We need the insulating body of a 500 V cartridge fuse, one million a year. It holds the two live ends apart and contains the arc, at about 1 MPa, in a filling of quartz sand.

Take each end face as datum. A copper cap, 9.05 ±0.025 mm inside with a 1.1 mm inside corner radius, is pressed over each end until its floor meets the face. It has to grip by interference. From 5.7 mm off the face, the cap's last 0.6 mm is rolled inward by 30°, down to about 8.5 mm diameter, and needs something to hook into. A shallow dish in the cap's floor, just under 5.5 mm across, sinks 0.3 mm into the body.

The cap floors sit 36.8 ±0.6 mm apart. Holder clips bear at 10.3 mm diameter and must not touch the body. Up to 72 N pushes each cap off, and the ends may warm by 110 K.

The body must insulate, stand arc heat and take pressure, at a price that suits a throwaway. Steatite does this. It is extruded, cut and fired, so the section is constant and the 5.5 mm bore stays as fired. That bore just clears the caps' dishes and leaves a 1.8 mm wall.

Firing strays about 1%. On 36.8 mm that is ±0.37 mm, inside the ±0.6 mm allowed, so the ends need no grinding. A press fit cannot take such scatter, so one centreless plunge grinds the outside to 9.1 mm, for 0.05 mm of interference. The same wheel rounds the ends by 1.1 mm, which leads the caps on, and cuts a groove near each end.

Each groove starts 5.7 mm from the face with 30° flanks to match the rolled rim. Its bottom is rounded at 0.5 mm, because ceramic cracks from sharp notches, and lies 0.32 mm deep. That leaves 1.48 mm of wall, where 1 MPa causes only about 2.5 MPa of hoop tension.

The part in OpenSCAD (millimetres):

```openscad
// Tube.

$fn = 96;

LENGTH = 38;
CAP_D = 10.3;
CAP_R = 1.7;
SHEET = 0.3;  // each end wears two caps of this sheet, one over the other
TUBE_D = CAP_D - 4 * SHEET;
SEAT_L = 6;
SEAT_Z = SHEET + SEAT_L;  // from the fuse's end to where the inner cap's rim turns in
INNER_R = CAP_R - SHEET;
RIM_ANGLE = 30;
TUBE_Z = 2 * SHEET;
TUBE_L = LENGTH - 2 * TUBE_Z;
TUBE_R = INNER_R - SHEET;  // leads the inner caps on
BORE_D = 5.5;
GROOVE_H = 0.4;  // to the point where its flanks would meet
GROOVE_R = 0.5;
GROOVE_W = 2 * GROOVE_H / tan(RIM_ANGLE);
GROOVE_Z = SEAT_Z - TUBE_Z;
eps = 0.01;

// V groove with a round bottom, its mouth centred on the origin
module groove() {
    mouth = GROOVE_W / 2 + eps / tan(RIM_ANGLE);
    arc_x = GROOVE_R / cos(RIM_ANGLE) - GROOVE_H;
    polygon(concat(
        [[eps, -mouth], [eps, mouth]],
        [for (a = [180 - RIM_ANGLE : 5 : 180 + RIM_ANGLE])
            [arc_x + GROOVE_R * cos(a), GROOVE_R * sin(a)]]
    ));
}

module wall() {
    difference() {
        offset(r = TUBE_R) offset(delta = -TUBE_R)
            translate([-TUBE_D / 2, 0]) square([TUBE_D, TUBE_L]);
        // bore
        translate([-TUBE_D / 2 - eps, -eps])
            square([TUBE_D / 2 + BORE_D / 2 + eps, TUBE_L + 2 * eps]);
        for (z = [GROOVE_Z + GROOVE_W / 2, TUBE_L - GROOVE_Z - GROOVE_W / 2])
            translate([TUBE_D / 2, z]) groove();
    }
}

rotate_extrude() wall();
```
